A steel rack slides through a printed plastic housing, and the plastic must not carry it directly. Design the guide that does.

Datum is the push axis, with the pinion's axis 12.35 mm above it. The rack is 6 mm wide and reaches 3.5 mm below the push axis. At its forward stop its rear end is 6.6 mm behind the pinion's axis. The pinion is 7 mm wide and 17.6 mm across. The housing offers a pocket, open above, 19.4 mm wide, from 7 mm below to 3 mm above the push axis, and from 12.8 mm behind the pinion's axis to 17.6 mm ahead.

The guide also carries the rack's end stop, a 3 mm dowel 8 mm long. It enters from the far side directly under the pinion, 0.5 mm below the push axis, and its tip must end 1.5 mm from the middle plane.

The teeth press the rack down with up to 136 N, and the stop takes 375 N along the rack. It runs with grit about, 25 a year.

This is a short channel that spreads the mesh load and holds one dowel firmly. Aluminium 6061-T6 is easily milled and can be hard anodised against the sliding steel and grit.

The block is 30 x 19 x 10 mm, with 0.2 mm of play at each side and end of the pocket. Its channel is 6.16 mm wide, with 0.08 mm of play beside and below the rack before coating. The floor is 3.4 mm thick. At the forward stop the rack covers only the front 24 mm of it. Over 24 x 6 mm, 136 N is a mean of 0.94 MPa, which is still little for the aluminium.

The walls stop 3 mm above the push axis. The pinion is wider than the channel and comes down to 3.55 mm, so it clears them by 0.55 mm.

The walls are 6.4 mm thick, which gives the dowel most of its length in metal and leaves 1.6 mm standing in the channel. Its hole is reamed to 2.98 mm for a press fit and is masked from the coating.

The part in CadQuery (millimetres):

```python
"""Rack liner. A channel along x from its rear end; the push axis is z = 0, and the far side is +y."""

import math
import cadquery as cq

CHAMFER = 0.3  # of machined fits
MODULE = 0.8
PITCH = math.pi * MODULE
RACK_X = 4
RACK_W = 6
RACK_Z = (-3.5, 5)
KNOB_X = RACK_X + 24.5 * PITCH
LINER_X, LINER_W, LINER_Z = (53, 83), 19, (-7, 3)
LINER_PLAY = 0.08
STOP_PIN_D = 3
STOP_PIN_Z = -0.5
STOP_SEAT_D = STOP_PIN_D - 0.02

length, half = LINER_X[1] - LINER_X[0], RACK_W / 2 + LINER_PLAY
floor = RACK_Z[0] - LINER_PLAY

liner = (
    cq.Workplane("YZ")
    .polyline([
        (-LINER_W / 2, LINER_Z[0]),
        (LINER_W / 2, LINER_Z[0]),
        (LINER_W / 2, LINER_Z[1]),
        (half, LINER_Z[1]),
        (half, floor),
        (-half, floor),
        (-half, LINER_Z[1]),
        (-LINER_W / 2, LINER_Z[1]),
    ])
    .close()
    .extrude(length)
)

# Stop pin seat, through the far wall only
liner = (
    liner.copyWorkplane(cq.Workplane("ZX", origin=(0, LINER_W / 2, 0)))
    .pushPoints([(STOP_PIN_Z, KNOB_X - LINER_X[0])])
    .cskHole(STOP_SEAT_D, STOP_SEAT_D + 2 * CHAMFER, 90, depth=LINER_W / 2)
)

result = liner
```
